- Carries one end of a robot arm's main pivot pin in an upright post, and passes an end cap's clamping force on to the pivot's bearing.
- Distances from the arm's middle plane: bearing's thin cover ring at 90.3 mm; a link that swings round the pin, face at 90 mm; post bore, 85 mm, from 167 to 191 mm on the right and 165 to 190 mm on the left; pin's end at 195.5 mm; cap's seat at 199 mm.
- The pin is 44.99 mm thick. The bearing's inner ring may be touched only inside 57 mm diameter.
- The right post has three M8 threads on a 102 mm circle. On the left the boss must float, to take up the bearings' tolerances.
- Clamping force 35 kN; pin load about 15 kN per side, reversing.
- It goes in after the pin, from outside.
- 600 a year for both sides.

Order of assembly decides the form: the boss must slide through the post and over the pin at once. So it is a turned sleeve, 108.7 mm long, with a 45 mm bore and an 84.98 mm shank. Shank and bore are cut in one chucking, so they run true to each other.

A 55 mm nose, 2 mm long, touches only the bearing's inner ring and keeps the wide shank 2.3 mm off the swinging link. Inside its chamfers it has about 555 mm², so 35 kN presses with 63 N/mm². C45 takes that without hardening.

The 118 mm flange is 8 mm thick, with three 9 mm holes. On the right it is screwed down. On the left it stays 1 mm clear of the post and the screws are left out, so the same piece floats.

The model, in CadQuery:

```python
"""Pin boss. Slides through its post and over the pivot pin, and passes the cap's clamp on to the bearing's inner ring.

z = 0 is the nose's end, 90.3 mm from the arm's middle plane; z points outward, to the cap."""

import cadquery as cq

LARGE = dict(pin=45, bearing=75, width=20, cup=15.5, seal=68, seal_t=8, spacer=55, hub=75)
SHIELD_T = 0.3
FORK_IN = 65
LEG_D_T = 25
BOSS_IN = FORK_IN + LEG_D_T + SHIELD_T
BOSS_D, BOSS_PLAY, BOSS_FLANGE, BOSS_PCD, BOSS_SEAT, BOSS_OUT = 85, 0.02, 118, 102, 191, 199
CLEAR = {3: 3.4, 4: 4.5, 5: 5.5, 6: 6.6, 8: 9, 10: 11, 12: 13.5, 16: 17.5, 20: 22}


def turned(*outline):
    """A turned piece about Z, from the (diameter, z) corners of its half section."""
    return cq.Workplane("XZ").polyline([(d / 2, z) for d, z in outline]).close().revolve(360, (0, 0), (0, 1))


length, neck, bore, nose, shank = BOSS_OUT - BOSS_IN, BOSS_SEAT - BOSS_IN, LARGE["pin"], LARGE["spacer"], BOSS_D - BOSS_PLAY

boss = (
    turned((bore + 2, 0), (nose - 1, 0), (nose, 0.5), (nose, 2), (shank - 2, 2), (shank, 3), (shank, neck), (BOSS_FLANGE, neck), (BOSS_FLANGE, length - 1),
           (BOSS_FLANGE - 2, length), (bore + 2, length), (bore, length - 1), (bore, 1))
    .copyWorkplane(cq.Workplane("XY", origin=(0, 0, length)))
    .polarArray(BOSS_PCD / 2, 90, 360, 3)
    .hole(CLEAR[8])
)

result = boss
```
